- Lies against each face of a toothed drive wheel and keeps a belt's lugs from wandering sideways off the teeth.
- The wheel is 240 mm across and 20 mm thick, with 20 gaps. Each gap is 14.6 mm wide from 94 to 106 mm radius, then widens to 25.4 mm at the rim.
- The belt's inner face lies on the wheel's rim. Its lugs reach 12 mm inward and are 15 mm wide across the belt.
- Five spacers with 9.9 mm spigots, on 98 mm radius and each in the middle of a tooth, pass through the ring into the wheel. Their 14 mm shoulders clamp it.
- A lug may push sideways with 300 N.
- Mud in the gaps has to get out sideways.
- 40 a year.

A solid cheek would guide the lugs but shut the mud in. So the ring closes each gap only at the top, with a rim about 6 mm deep, half the lug's depth. Below it, the opening follows the wheel's gap down to 94 mm radius, and each lug presses the mud out through it.

The lugs are 15 mm wide between rings 20 mm apart, so they run with about 2.5 mm each side and touch only when the belt wanders.

Over an opening the rim is a small beam, 20.8 mm long, 6 mm deep and 6 mm thick, held at both ends. A side push of 300 N gives 300 x 20.8 / 8 = 780 N mm, or 22 MPa.

The ring as a whole fares worse. The push lifts it off the wheel, and only the five spacers hold it, 115 mm apart. Halfway between two of them, the push bends it with 300 x 115 / 8 = 4,300 N mm. It also acts 38 mm outside the line between them, which adds 300 x 38 / 2 = 5,700 N mm of twist at each. At a spacer the ring runs 36 degrees askew to that line, so it bends there with 4,300 x cos 36 + 5,700 x sin 36 = 6,800 N mm. The opening beside the spacer leaves two 6 mm bands. In a 4 mm ring they have 12 x 4 x 4 / 6 = 32 mm3, so the stress would be about 210 MPa, and 6061-T6 yields at 240.

So the ring is 6 mm thick, which gives 72 mm3 and 95 MPa. The spacers make room for it: their designer is asked for shoulders 21 mm from the disc or ring they carry, not 23, and for spigots 10 mm long, not 8, which still enter the wheel by 4 mm.

The outside is 240 mm, level with the wheel, so the rim also carries the belt. The bore is 176 mm and leaves a 6 mm band inside the openings. Five 10.2 mm holes drop over the spigots, which hold the ring in line with the teeth. All of it is one flat laser cut.

The model, in CadQuery:

```python
"""Guide ring."""

import math
import cadquery as cq

SPROCKET_D = 240
WINDOWS = 5
TEETH = 20
TOOTH_DEPTH = 14
TOOTH_GAP = (14.6, 26.2)
GULLET_R = 94
GUIDE_T, GUIDE_RIM = 6, 6  # a ring on each face of the teeth keeps the lugs on them; inside its rim each gap lies open, and the lugs press the mud out
TIE_R = 98
TIE_PILOT = (10, 10)
RING_BORE = 176


def polar(radius, degrees):
    return radius * math.cos(math.radians(degrees)), radius * math.sin(math.radians(degrees))


def ring_of(radius, count, first=0):
    return [polar(radius, first + 360 * k / count) for k in range(count)]


TIES = ring_of(TIE_R, WINDOWS, 180 / WINDOWS)


def tooth_gap(up_to, corner):
    """The room between two teeth, from the gullet out to a radius."""
    knee, narrow, wide = SPROCKET_D / 2 - TOOTH_DEPTH, *TOOTH_GAP
    mouth = narrow + (wide - narrow) * (up_to - knee) / (TOOTH_DEPTH + 1)
    half = [(GULLET_R, -narrow / 2), (knee, -narrow / 2), (up_to, -mouth / 2)]
    return (
        cq.Workplane("XY")
        .polyline(half + [(x, -y) for x, y in half[::-1]])
        .close()
        .extrude(GUIDE_T)
        .edges("|Z and <X")
        .fillet(6)
        .edges("|Z and >X")
        .fillet(corner)
    )


result = (
    cq.Workplane("XY")
    .circle(SPROCKET_D / 2)
    .circle(RING_BORE / 2)
    .pushPoints(TIES)
    .circle((TIE_PILOT[0] + 0.2) / 2)
    .extrude(GUIDE_T)
)

gap = tooth_gap(SPROCKET_D / 2 - GUIDE_RIM, 2).val()
for k in range(TEETH):
    result = result.cut(cq.Workplane(obj=gap.rotate((0, 0, 0), (0, 0, 1), (180 + 360 * k) / TEETH)))
```
